We need one base that serves all four fingers of a robotic hand; that makes 200 a year. It joins the finger's knuckle to the palm and lets the finger be fanned by hand. Take the knuckle pin's centre as datum, x along the pin, y toward the palm side, z toward the fingertip.

- Palm: a lug 7 mm thick, centred on y 0, 11 to 13 wide at its top, near z -15. An M3 pivot crosses it along y at z -23, with a nut held in the lug. The base swings up to 20° and must stay put against 0.07 N m.
- First bone: a fork with a 9.9 mm slot and 9 mm radius, on a 2 mm pin fixed in the fork. It bends 90° toward +y.
- Tendon, 0.5 mm, up to 90 N: arrives from the palm up to 27° sideways, and passes the pin at y 7.
- Elastic cord, 1.5 mm, 3 to 4.7 N: passes at y -3.8, ends here, and must be adjustable.

The base has to grip a lug and still let a tendon pass over the pivot. Two legs straddle the lug in a slot 7.35 mm wide. The screw draws only the back leg against the lug, so neither leg has to bend, however wide the slot prints. The palm-side leg has no hole, and the tendon crosses it on about 2.5 mm of solid plastic.

The tendon enters through an open fan, 27° to each side, so it is not pinched as the finger swings. It then leaves under a lip of 3.25 mm radius, which bends the tendon's centre line at 3.5 mm.

The knuckle is a tongue 9.4 mm wide, 0.25 mm clear of the fork on each side. Its hub is a cam, which lengthens the cord's arm as the joint bends. The cord leaves through the back at 45°, where its tail can be pulled and a side screw pinches it.

It is printed in PETG on one flat side, which keeps the lug's gripping face upright. Knuckle, pivot and screw holes are drilled in a jig.

The part in CadQuery (millimetres):

```python
"""Finger base. Two legs straddle a lug of the palm. The pivot screw draws the back leg alone against the lug, so no leg has to bend,
however wide the slot is printed. The palm-side leg has no hole: the tendon passes over 2.5 of unbroken plastic."""

import math
import cadquery as cq


class Joint:
    def __init__(self, radius, tongue, arm, cord, cam):
        self.radius, self.tongue, self.arm, self.cord, self.cam = radius, tongue, arm, cord, cam


KNUCKLE = Joint(9, 9.4, 7, 3.8, (1.2, 2.4))
BEND = 90  # range of each joint; about 2 degrees further the fork's floor meets the tongue
TONGUE_BORE = 2.1
ROLL_PLAY = 0.3
CHANNEL_D, BORE_D, GROOVE_W = 1.6, 1.8, 2  # tendon's channel in a bone; round ways of cord and tendon
LIP_R = 3.5
CLAMP_L = 6
CLAMP_PILOT = 1.6
CLAMP_BOSS = 3.8
CLAMP_ROOM = 4.2
CLAMP_SEAT, CLAMP_DRILLED = 4.9, 0.5  # the pilot hole's mouth and end, before and past the cord's axis
TAIL_ANGLE = 45
TAIL_CLAMP = 2.8
TAIL_L = 11
BAND_H, BAND_PROUD = 1.4, 0.5  # the tie round each bone is printed with it
TENDON_D, CORD_D = 0.5, 1.5
BASE_ROWS = [(-38, -2.6, 2.6, -6.2, 5.6, 3, 0), (-37.2, -3.9, 3.9, -7.2, 6.3, 3, 0), (-34.5, -5, 5, -8.2, 7.6, 3.2, 0),
             (-23, -5.3, 5.3, -9.4, 10.2, 3.6, 0), (-17, -5.3, 5.3, -9.4, 10.5, 3.8, 0), (-9.5, -5.3, 5.3, -9, 9.2, 4, 0)]
BASE_W = KNUCKLE.tongue
BASE_BANDS, BASE_CROTCH, PIVOT_DROP, PALM_LEG_END = (-14.5, -35), -15, 23, -33.5
BASE_MOUTH, FAN_ANGLE, FAN_R = (0, 7.8, -18), 27, 6  # the tendon enters by an open fan in the palm-side leg, close to the pivot
LEG_PLAY = 0.35
PIVOT_BORE = 3.1
HEAD_ROOM = 6.4
WASHER_SEAT = -6
PLATE_T = 7


def rod(a, b, d, past=0):
    way = (b - a).normalized()
    return cq.Solid.makeCylinder(d / 2, (b - a).Length + 2 * past, a - way * past, way)


def turned(wall, at, way):
    """A round solid from the radii and heights of its wall, standing at a place and pointing along way."""
    solid = cq.Workplane("XZ").polyline(wall).close().revolve(360, (0, 0), (0, 1)).val()
    return solid.moved(cq.Plane(origin=at, normal=way).location)


def bore(at, way, d, depth, lead):
    """A hole from at along way, with a lead-in at its mouth."""
    return turned([(0, -0.2), (d / 2 + lead + 0.2, -0.2), (d / 2, lead), (d / 2, depth), (0, depth)], at, way)


def rounded(path, points, radius):
    """Carries a path on from the first point to the last, with the corners between them rounded."""
    points = [cq.Vector(*p) for p in points]
    for a, b, c in zip(points, points[1:], points[2:]):
        u, v = (a - b).normalized(), (c - b).normalized()
        half = u.getAngle(v) / 2
        start, end = b + u * (radius / math.tan(half)), b + v * (radius / math.tan(half))
        middle = b + (u + v).normalized() * (radius / math.sin(half) - radius)
        path = path.lineTo(start.x, start.y).threePointArc((middle.x, middle.y), (end.x, end.y))
    return path.lineTo(points[-1].x, points[-1].y)


def row_at(rows, z):
    """The row at z, on curves that pass through the given rows and never overshoot them."""
    rates = [[(v - u) / (b[0] - a[0]) for u, v in zip(a, b)] for a, b in zip(rows, rows[1:])]
    slopes = [rates[0], *([2 * p * q / (p + q) if p * q > 0 else 0 for p, q in zip(a, b)] for a, b in zip(rates, rates[1:])), rates[-1]]
    k = max(i for i in range(len(rows) - 1) if i == 0 or rows[i][0] <= z)
    h = rows[k + 1][0] - rows[k][0]
    t = (z - rows[k][0]) / h
    return [(1 + 2 * t) * (1 - t) ** 2 * a + t * (1 - t) ** 2 * h * p + t * t * (3 - 2 * t) * b + t * t * (t - 1) * h * q
            for a, b, p, q in zip(rows[k], rows[k + 1], slopes[k], slopes[k + 1])]


def outline(z, left, right, back, front, fullness, valley, grow=0, count=28):
    """A rounded section at z. fullness: 2 an ellipse, 6 nearly square; valley sinks the middle of its back, which leaves two lobes."""
    points = []
    for k in range(count):
        turn = math.pi / 4 + 2 * math.pi * k / count
        u, v = math.cos(turn), math.sin(turn)
        r = (abs(u) ** fullness + abs(v) ** fullness) ** (-1 / fullness)
        sunk = 1 - (v < 0) * valley * math.exp(-(r * u / 0.42) ** 4)
        points.append(cq.Vector((left + right) / 2 + r * u * ((right - left) / 2 + grow), (back + front) / 2 + r * v * (sunk * (front - back) / 2 + grow), z))
    return cq.Wire.assembleEdges([cq.Edge.makeSpline(points, periodic=True, parameters=list(range(count + 1)))])


def lofted(rows, count=22):
    """A smooth solid along Z through the rows; its sections stand closer toward the ends."""
    first, last = rows[0][0], rows[-1][0]
    shares = [0.25 * k / count + 0.75 * (1 - math.cos(math.pi * k / count)) / 2 for k in range(count + 1)]
    return cq.Solid.makeLoft([outline(*row_at(rows, first + (last - first) * s)) for s in shares])


def band(rows, z):
    return cq.Solid.extrudeLinear(outline(z - BAND_H / 2, *row_at(rows, z)[1:], grow=BAND_PROUD), [], cq.Vector(0, 0, BAND_H))


def band_knot(rows, z):
    return cq.Workplane(origin=(0, row_at(rows, z)[4] - 0.5, z)).box(2.6, 1.6, 2.2, centered=(True, False, True))


def tongue(joint, z, shank, edge):
    """The head of a joint at height z. Its beak on the back meets the floor of the next fork when the digit is straight."""
    r = joint.radius - ROLL_PLAY
    middle, end = math.radians(37.5), math.radians(75)
    beak = r / 2 * math.sqrt(0.5)
    return (
        cq.Workplane("YZ", origin=(-joint.tongue / 2, 0, z))
        .moveTo(-r, joint.radius - r / 2)
        .lineTo(-r, -shank)
        .lineTo(r, -shank)
        .lineTo(r, 0)
        .threePointArc((r * math.cos(middle), r * math.sin(middle)), (r * math.cos(end), r * math.sin(end)))
        .lineTo(-r / 2, joint.radius)
        .threePointArc((-r / 2 - beak, joint.radius - r / 2 + beak), (-r, joint.radius - r / 2))
        .close()
        .extrude(joint.tongue)
        .faces("|X")
        .edges("not <Z")
        .fillet(edge)
    )


def groove(joint, z):
    """The slit round a tongue's hub. The hub is a cam: as the joint bends, the cord's arm grows with the tendon's."""
    back, palm_side = CORD_D / 2 - joint.cord, joint.arm - TENDON_D / 2
    y, height = joint.cam
    r = y - back
    plane = cq.Workplane("YZ", origin=(0, 0, z))
    hub = (
        plane.moveTo(back, height)
        .threePointArc((y, height + r), (y + r, height))
        .lineTo(palm_side, height)
        .lineTo(palm_side, height - 2 * joint.radius)
        .lineTo(back, height - 2 * joint.radius)
        .close()
        .extrude(GROOVE_W, both=True)
    )
    return plane.rect(3 * joint.radius, 2 * (joint.radius + ROLL_PLAY)).extrude(GROOVE_W / 2, both=True).cut(hub)


def tongue_bore(joint, z):
    return [bore((s * joint.tongue / 2, 0, z), (-s, 0, 0), TONGUE_BORE, joint.tongue / 2 + 0.1, 0.3) for s in (1, -1)]


def lip(joint, way):
    """y and z, from the pin, at which the tendon meets the round lip beyond the joint (way 1) or before it (-1)."""
    return joint.arm, way * (joint.radius + (way < 0) * ROLL_PLAY + LIP_R * math.sin(math.radians(BEND / 2)))


def roof(run):
    """What the tendon bears on: straight over its run, and round at both ends."""
    (y1, z1), (y2, z2) = run
    d = 2 * LIP_R - TENDON_D
    return (
        cq.Workplane("YZ")
        .center((y1 + y2) / 2 + LIP_R, (z1 + z2) / 2)
        .slot2D(math.hypot(y2 - y1, z2 - z1) + d, d, math.degrees(math.atan2(z2 - z1, y2 - y1)))
        .extrude(2 * BASE_W, both=True)
    )


def cord_tail(joint, length):
    """A point of the cord in a base, so far from the floor of the knuckle's groove."""
    angle = math.radians(TAIL_ANGLE)
    return cq.Vector(0, -joint.cord - length * math.sin(angle), -joint.radius - length * math.cos(angle))


def base_clamp(joint):
    """The seat of the cord's screw in a base. Here it lies on +X; only the thumb's base, which is another part, has it on -X."""
    return cord_tail(joint, TAIL_CLAMP) + cq.Vector(CLAMP_SEAT, 0, 0)


def clamp_boss(seat):
    return rod(seat, cq.Vector(0, seat.y, seat.z), CLAMP_BOSS)


def clamp_hole(seat):
    """Room for the head, and the pilot hole. That ends at the far wall of the cord's bore, which is the clamp's anvil."""
    pilot, room, drilled = CLAMP_PILOT / 2, CLAMP_ROOM / 2, CLAMP_SEAT + CLAMP_DRILLED
    wall = [(0, -CLAMP_L), (room, -CLAMP_L), (room, 0), (pilot + 0.3, 0), (pilot, 0.3), (pilot, drilled), (0, drilled + 0.6 * pilot)]
    return turned(wall, seat, (-1, 0, 0))


def tail_bore(joint):
    return rod(cord_tail(joint, 0), cord_tail(joint, TAIL_L), BORE_D, 0.5)


def base_channel():
    """From the fan in the palm-side leg, over a round crest and under the knuckle's lip."""
    _, crest, mouth = BASE_MOUTH
    top, tail, half = 0.1 - KNUCKLE.radius - ROLL_PLAY, PALM_LEG_END - 1, CHANNEL_D / 2
    arm, under_lip = lip(KNUCKLE, -1)
    spread = half + (mouth - tail) * math.tan(math.radians(FAN_ANGLE))
    floor = [(arm - TENDON_D / 2, top), (arm - 1.3, under_lip), (crest, mouth), (crest - 1.4, -PIVOT_DROP), (crest - 1.8, tail)]
    way = (
        rounded(cq.Workplane("YZ").moveTo(*floor[0]), floor, FAN_R)
        .lineTo(crest + LIP_R + 1, tail)
        .lineTo(crest + LIP_R + 1, mouth)
        .lineTo(arm + LIP_R, top)
        .close()
        .extrude(BASE_W, both=True)
    )
    fan = rounded(cq.Workplane("XZ").moveTo(half, 0), [(half, 0), (half, mouth), (spread, tail)], FAN_R).lineTo(-spread, tail)
    fan = rounded(fan, [(-spread, tail), (-half, mouth), (-half, 0)], FAN_R).close().extrude(2 * BASE_W, both=True)
    return way.cut(roof([(crest + 1.1, mouth + 0.5), (arm, under_lip)])).intersect(fan)


face, back, tail = PLATE_T / 2 + LEG_PLAY, -PLATE_T / 2, BASE_ROWS[0][0]
part = cq.Workplane(obj=lofted(BASE_ROWS, 16))
for z in BASE_BANDS:
    part = part.union(band(BASE_ROWS, z))
part = (
    part.union(band_knot(BASE_ROWS, BASE_BANDS[0]))
    .intersect(cq.Workplane().box(BASE_W, 40, 200))
    .union(tongue(KNUCKLE, 0, KNUCKLE.radius + 1, 1.5))
    .union(clamp_boss(base_clamp(KNUCKLE)))
    .cut(base_channel())
)

# the slot, with its lead-in; the palm-side leg is the shorter one
slot = (
    cq.Workplane("YZ")
    .polyline([(face, BASE_CROTCH), (back, BASE_CROTCH), (back, tail + 1), (back - 1, tail - 1), (face + 9, tail - 1), (face + 9, PALM_LEG_END),
               (face + 0.7, PALM_LEG_END), (face, PALM_LEG_END + 0.7)])
    .close()
    .extrude(8, both=True)
)
part = part.cut(slot)
for feature in (groove(KNUCKLE, 0), *tongue_bore(KNUCKLE, 0), tail_bore(KNUCKLE), clamp_hole(base_clamp(KNUCKLE))):
    part = part.cut(feature)

pivot = cq.Workplane("XZ", origin=(0, WASHER_SEAT, -PIVOT_DROP))
part = part.cut(pivot.circle(HEAD_ROOM / 2).extrude(PLATE_T)).cut(pivot.circle(PIVOT_BORE / 2).extrude(WASHER_SEAT))

result = part
```
